Please design the part that closes the magnetic circuit over two solenoid coils and holds their fixed cores. The datum is the top of the steel plate under the coils, midway between them.
- Coils: centres at x = ±7.5 mm, 19 mm high, 14.4 mm from front to rear.
- Cores: each has an M5 × 0.5 stud on its coil's axis. It is turned to set the valve's 0.3 mm lift, then locked from above by a nut 8 mm across flats.
- Flux passes from each core back to the plate. The moving plungers are 5.9 mm in diameter.
- Air lifts each core, and the loose guide tube round it, which comes up against the part: 1.5 MPa at proof on the tube's 7 mm outside gives 58 N for the two.
- The plate is 27.2 × 35 mm. Six screws of up to 3 mm diameter go down through it at x = −8, 0 and 8, y = ±13.5, with heads up to 5.6 mm.
- Posts at the sides stand 28 mm apart. A circuit board stands 11.7 mm in front of centre, from 4.5 mm up.
- 10,000 a year, for dry indoor use inside a cover.

One hat-shaped strip serves both coils: a top that carries the cores, two legs for the flux, and two feet under the screws. DC01 is soft magnetic steel and bends well. A progressive die suits 10,000 a year, and zinc keeps off rust.

At 26 mm wide and 1.5 mm thick, the legs offer each coil 2 × 13 × 1.5 = 39 mm², against 27 mm² in its plunger. The top also bears the air load. Two cores and their tubes lift with 116 N over 16.9 mm, so 116 × 16.9 / 4 = 490 N mm. Across the holes 16 mm of width is left, which gives 82 MPa; DC01 yields at about 140 MPa.

The core holes are tapped directly. The fine 0.5 mm pitch gets three turns into the sheet, where the standard 0.8 mm would get fewer than two.

Inside, the top stands 19.2 mm up, 0.2 mm over the coils, and the legs are 15.4 mm apart, 0.5 mm clear on each side. With 1 mm inside radii at the feet, the screw heads sit on flat metal.

The two top bends are tighter, with a 0.5 mm inside radius. At 1 mm they would pass the coils' upper edges by only 0.06 mm, which the tolerances of coil and strip can use up; 0.5 mm keeps the full 0.2 mm there too. That is a third of the strip's thickness, and DC01 is soft enough to take it.

CAD program (OpenSCAD, mm):

```openscad
// Yoke.

$fn = 96;

M5_FINE = [5, 0.5, 4.5];
M3_CLEAR = 3.4;
BASE_PITCH = [16, 27];
VALVE_PITCH = 15;
POLE = [27.2, 35];
YOKE_W = 26;
YOKE_T = 1.5;
YOKE_GAP = 15.4;
YOKE_R = 1;
YOKE_TOP_R = 0.5;  // tighter, to clear the coils' upper edges
BOBBIN_T = 1;
BOBBIN_PLAY = 0.2;
COIL_H = 17;
BOBBIN_H = COIL_H + 2 * BOBBIN_T;
YOKE_H = BOBBIN_H + BOBBIN_PLAY;
SIDES = [-1, 1];
eps = 0.01;

function corners(dx, dy) = [for (i = SIDES, j = SIDES) [i * dx / 2, j * dy / 2]];

BASE_SCREWS = corners(BASE_PITCH[0], BASE_PITCH[1]);
UNIT_SCREWS = [for (s = SIDES) [0, s * BASE_PITCH[1] / 2]];
VALVES = [for (s = SIDES) [s * VALVE_PITCH / 2, 0]];  // axes of the coils and cores

function arc(c, r, from, to, n = $fn / 4) =
    [for (i = [0:n]) let (a = from + (to - from) * i / n) c + r * [cos(a), sin(a)]];

// Holes down from a level face at z
module bore(d, depth, z, points) {
    for (p = points)
        translate([p[0], p[1], z - depth - eps])
            cylinder(d = d, h = depth + 2 * eps);
}

// One half of the bent strip, from the middle of the top to the end of the foot
module half_strip() {
    leg = YOKE_GAP / 2;
    r_in = YOKE_R;
    r_out = YOKE_R + YOKE_T;
    top_bend = [leg - YOKE_TOP_R, YOKE_H - YOKE_TOP_R];
    foot_bend = [leg + r_out, r_out];
    polygon(concat(
        [[POLE[1] / 2, 0], [POLE[1] / 2, YOKE_T]],
        arc(foot_bend, r_in, 270, 180),
        arc(top_bend, YOKE_TOP_R + YOKE_T, 0, 90),
        [[-eps, YOKE_H + YOKE_T], [-eps, YOKE_H]],
        arc(top_bend, YOKE_TOP_R, 90, 0),
        arc(foot_bend, r_out, 180, 270)
    ));
}

module yoke() {
    difference() {
        rotate([90, 0, 90])
            linear_extrude(YOKE_W, center = true) {
                half_strip();
                mirror([1, 0]) half_strip();
            }
        bore(M3_CLEAR, YOKE_T, YOKE_T, concat(BASE_SCREWS, UNIT_SCREWS));
        bore(M5_FINE[0], YOKE_T, YOKE_H + YOKE_T, VALVES);
    }
}

yoke();
```
